- Carries all gas of a three-port diaphragm valve. Carrier always flows to the outlet, round a seat; precursor enters through the seat's middle.
- Datum: centre of the mounting circle on the base, X toward the outlet, Z up.
- Panel: four M5 on a 25.4 mm circle at 45°, 6.4 mm deep.
- Tubes butt welded on, the body turning about each port under a fixed torch: 8.5 x 6.3 mm bore at X ±19.8, Z 11.2 (outlet +, precursor −); 6.35 x 4.6 mm at X 13, Z 43.1, facing up.
- Diaphragm: 26.7 mm across, its rim clamped in a plane centred on X −13.66, Z 41.26. The axis leans 30° toward −X. An M30 x 1 nut, 32.4 mm outside, clamps it with 10 kN and reaches 9.4 mm below that plane.
- Seat: PFA ring, bore 7.8, outside 11.68 mm, sloping inward above 1 mm; foot 2 mm below the clamp plane. It must be held for life.
- Reactive vapours, vacuum to 10 bar, 0 to 120 °C; baked at 200 °C.
- 3,000 a year.

The gas must meet neither pores nor unswept pockets, so I mill the body from 316L bar, turn the leaning boss and electropolish.

The diaphragm's rim lands on a bead from 24.3 to 24.8 mm diameter: 10,000 N / 19.3 mm² = 520 MPa, enough to coin it tight. A shallow groove outside keeps the bead narrow.

Inside is a 24 mm ring chamber. The seat sits between a 7.8 mm post and a wall 0.5 mm thick, thin enough to fold its top 0.2 mm inward over the seat's slope.

A 5.8 mm orifice runs down the leaning axis to meet the precursor bore. The carrier feed (4.6 mm) and drain (5.2 mm) open into the chamber 120° apart, so gas sweeps both ways round. The channel is 5.7 mm wide outside the seat's wall, which sets the drain's size.

The side weld stubs stand in recesses 19.4 mm across and 2.5 mm deep; the top one is raised 2.5 mm. Both give the butt a tube-like wall and keep the block's mass away from the weld.

The model, in CadQuery:

```python
"""Body."""

from math import cos, radians, sqrt, tan
import cadquery as cq

LEAD = 0.7  # lead-in of the boss's thread
RELIEF_W = 2
RELIEF_OUT = 1.5
BODY_W, BODY_H, BODY_T = 39.6, 40.6, 31.8
LEAN, RIDGE_X = 30, 5.2  # the slope, and where it leaves the top
SLOPE_L, BOSS_DOWN, HEEL_R = 31.2, 16, 8.5  # both lengths run down from the ridge
PORT_Z, CARRIER_X = 11.2, 13
STUB_D, STUB_H, STUB_R, RECESS_D = 8.5, 2.5, 1, 19.4  # weld stubs
FLOW_BORE, CARRIER_BORE, TUBE_D = 6.3, 4.6, 6.35  # high-flow and ordinary 1/4 inch ports
MOUNT_D, MOUNT_PITCH, MOUNT_CIRCLE, MOUNT_DEPTH, MOUNT_DRILL = 5, 0.8, 25.4, 6.4, 9  # M5
FEED_ANGLE, FEED_Z = 70, 25  # its place in the chamber, and where it meets the carrier port
DRAIN_ANGLE, DRAIN_X, DRAIN_D = -50, 13.5, 5.2  # likewise, to the outlet
LINK_CIRCLE, OVERRUN = 18.1, 0.8  # their mouths, and how far each port runs past its junction
BOSS_D, BOSS_H = 30, 11.5  # M30 x 1
REGISTER_D = 26.8
LIP_ID, LIP_OD, LIP_Z = 24.3, 24.8, 10  # a narrow bead, which the nut's 10 kN coin with 520 MPa
COVE_R, COVE_DEPTH = 0.5, 0.2  # the groove outside the bead
CHAMBER_D, CHAMBER_Z, ORIFICE, THROAT_D = 24, 8, 5.8, 6.8
SEAT_ID = 7.8
SEAT_OD = 11.6
SEAT_Z = 8
CRIMP_D, CRIMP_Z = 12.6, 9.7  # walls of the seat's groove
CRIMP, CRIMP_H = 0.2, 0.7  # the outer wall's top is pressed in over the seat's shoulder
COVE_CIRCLE = LIP_OD + 2 * sqrt(COVE_R**2 - (COVE_R - COVE_DEPTH) ** 2)


def position(location):
    return cq.Vector(*location.toTuple()[0])


SLOPE = cq.Location((RIDGE_X, 0, BODY_H), (0, 1, 0), -LEAN) * cq.Location((-BOSS_DOWN, 0, 0))
OUTLET = cq.Location((BODY_W / 2, 0, PORT_Z), (0, 1, 0), 90)
DOSE = cq.Location((-BODY_W / 2, 0, PORT_Z), (0, 1, 0), -90)
CARRIER = cq.Location((CARRIER_X, 0, BODY_H + STUB_H))
MOUNT_XY = MOUNT_CIRCLE / 2 * cos(radians(45))
MOUNTS = [(x, y) for x in (-MOUNT_XY, MOUNT_XY) for y in (-MOUNT_XY, MOUNT_XY)]
HEEL = position(SLOPE * cq.Location((BOSS_DOWN - SLOPE_L, 0, 0)))
HEEL_FOOT_Z = HEEL.z + (HEEL.x + BODY_W / 2) / tan(radians(LEAN))
ORIFICE_DEPTH = CRIMP_Z + (position(SLOPE).z - PORT_Z) / cos(radians(LEAN))
DOSE_DEPTH = BODY_W / 2 + position(SLOPE * cq.Location((0, 0, CRIMP_Z - ORIFICE_DEPTH))).x + OVERRUN
OUTLET_DEPTH = BODY_W / 2 - DRAIN_X + OVERRUN
CARRIER_DEPTH = BODY_H + STUB_H - FEED_Z + OVERRUN
LINKS = [(position(SLOPE * cq.Location((0, 0, 0), (0, 0, 1), angle)
                   * cq.Location((LINK_CIRCLE / 2, 0, CHAMBER_Z))), cq.Vector(*end), d)
         for angle, end, d in ((FEED_ANGLE, (CARRIER_X, 0, FEED_Z), CARRIER_BORE),
                               (DRAIN_ANGLE, (DRAIN_X, 0, PORT_Z), DRAIN_D))]


def drilled(mouth, d, depth, angle=140):
    """A blind hole down from mouth, ending in the drill's point."""
    point = d / 2 / tan(radians(angle / 2))
    drill = (
        cq.Workplane("XZ")
        .polyline([(0, -depth - point), (d / 2, -depth), (d / 2, 1.5), (0, 1.5)])
        .close()
        .revolve(360, (0, 0, 0), (0, 1, 0))
    )
    return drill.val().moved(mouth)


def boss():
    """The body's threaded boss, with sealing bead, ring chamber and seat groove."""
    inner, outer, knee = SEAT_OD / 2, CRIMP_D / 2, CRIMP_Z - CRIMP_H
    lip_chamfer = (LIP_ID - CHAMBER_D) / 2
    return (
        cq.Workplane("XZ")
        .moveTo(0, 0)
        .lineTo(0, CRIMP_Z - THROAT_D / 2)
        .lineTo(THROAT_D / 2, CRIMP_Z)
        .lineTo(SEAT_ID / 2, CRIMP_Z)
        .lineTo(SEAT_ID / 2, CHAMBER_Z)
        .lineTo(inner, SEAT_Z)
        .lineTo(inner, knee)
        .lineTo(inner - CRIMP, CRIMP_Z)
        .lineTo(outer - CRIMP, CRIMP_Z)
        .lineTo(outer, knee)
        .lineTo(outer, CHAMBER_Z)
        .lineTo(CHAMBER_D / 2, CHAMBER_Z)
        .lineTo(CHAMBER_D / 2, LIP_Z - lip_chamfer)
        .lineTo(LIP_ID / 2, LIP_Z)
        .lineTo(LIP_OD / 2, LIP_Z)
        .threePointArc((COVE_CIRCLE / 2, LIP_Z - COVE_DEPTH), (COVE_CIRCLE - LIP_OD / 2, LIP_Z))
        .lineTo(REGISTER_D / 2, LIP_Z)
        .lineTo(REGISTER_D / 2, BOSS_H)
        .lineTo(BOSS_D / 2 - LEAD, BOSS_H)
        .lineTo(BOSS_D / 2, BOSS_H - LEAD)
        .lineTo(BOSS_D / 2, RELIEF_W)
        .lineTo((BOSS_D - RELIEF_OUT) / 2, RELIEF_W)
        .lineTo((BOSS_D - RELIEF_OUT) / 2, 0)
        .close()
        .revolve(360, (0, 0, 0), (0, 1, 0))
    )


body = (
    cq.Workplane("XZ")
    .polyline([(-BODY_W / 2, 0), (BODY_W / 2, 0), (BODY_W / 2, BODY_H), (RIDGE_X, BODY_H),
               (HEEL.x, HEEL.z), (-BODY_W / 2, HEEL_FOOT_Z)])
    .close()
    .extrude(BODY_T / 2, both=True)
    .edges(cq.selectors.NearestToPointSelector((-BODY_W / 2, 0, HEEL_FOOT_Z)))
    .fillet(HEEL_R)
)
body = (
    body.union(cq.Workplane("XY", origin=(CARRIER_X, 0, BODY_H)).circle(TUBE_D / 2).extrude(STUB_H))
    .edges(cq.selectors.NearestToPointSelector((CARRIER_X, 0, BODY_H)))
    .fillet(STUB_R)
)
for x in (BODY_W / 2, -BODY_W / 2):
    body = body.cut(
        cq.Workplane("YZ", origin=(x, 0, PORT_Z))
        .circle(RECESS_D / 2)
        .circle(STUB_D / 2)
        .extrude(STUB_H, both=True)
    )
body = (
    body.union(cq.Workplane(obj=boss().val().moved(SLOPE)))
    .cut(drilled(DOSE, FLOW_BORE, DOSE_DEPTH))
    .cut(drilled(SLOPE * cq.Location((0, 0, CRIMP_Z)), ORIFICE, ORIFICE_DEPTH))
    .cut(drilled(CARRIER, CARRIER_BORE, CARRIER_DEPTH))
    .cut(drilled(OUTLET, FLOW_BORE, OUTLET_DEPTH))
)
for mouth, end, d in LINKS:
    axis = mouth - end
    body = body.cut(drilled(cq.Plane(origin=mouth, normal=axis).location, d, axis.Length, angle=118))
for x, y in MOUNTS:
    body = body.cut(drilled(cq.Location((x, y, 0), (1, 0, 0), 180), MOUNT_D - MOUNT_PITCH, MOUNT_DRILL))
body = body.cut(cq.Workplane("XY").pushPoints(MOUNTS).circle(MOUNT_D / 2).extrude(MOUNT_DEPTH))

result = body
```
